Please design the eye at the foot of a pickup's front shock absorber. It holds the rubber bushing through which the damper stands on the lower arm.

The bushing is bonded to a 26 mm pin. Free, it measures 48 mm outside over a length of 40 mm, and its 11 mm rubber wall wants 15 to 20% squeeze. It must go in with a plain press and not creep out sideways as the arm twists it 15° each way.

Taking the eye's centre as datum, the damper's foot comes down square to the eye's axis at mid-width. It ends in a steel neck 28 mm across, which will be cut to your outside. The 51 mm body starts 40 mm up. Bolt flanges on the pin begin 31 mm to each side.

Loads along the damper are 19 kN pushing down and 10 kN pulling up. Salt and gravel. 12,000 a year.

The neck is steel and the load is high, so the eye is S355 and welded on. It is sawn from tube, its ends are turned, and it is zinc plated after welding.

A 44 mm bore squeezes the 48 mm bushing by 2 mm a side, 18% of its wall. Each end opens to 49 mm over 4.5 mm. The free rubber therefore enters without catching, and once inside it spreads into both mouths, so the narrower middle keeps it from walking out.

The outside is 55 mm, which leaves 5.5 mm of wall over the middle 33 mm and 12.5 mm to the start of the body. The width of 42 mm covers the rubber's 40 mm outer face and stays 10 mm clear of each bolt flange. Under 19 kN the bore sees 19,000 / (44 × 33) = 13 MPa of mean pressure. Bending of the ring beside the neck is the tighter case, and needs a test.

The model, in OpenSCAD:

```openscad
// Eye. Its centre is the origin and its axis runs along Z, so the damper stands square to Z.

$fn = 96;

eye_d = 55;
eye_mouth = 49;
eye_w = 42;
eye_bore = 44;  // the thick middle carries the load and keys the bushing
eye_lead = 4.5;

r = eye_d / 2;
end = eye_w / 2;

module eye() {
    rotate_extrude()
        polygon([
            [r, -end],
            [r, end],
            [eye_mouth / 2, end],
            [eye_bore / 2, end - eye_lead],
            [eye_bore / 2, eye_lead - end],
            [eye_mouth / 2, -end]
        ]);
}

eye();
```
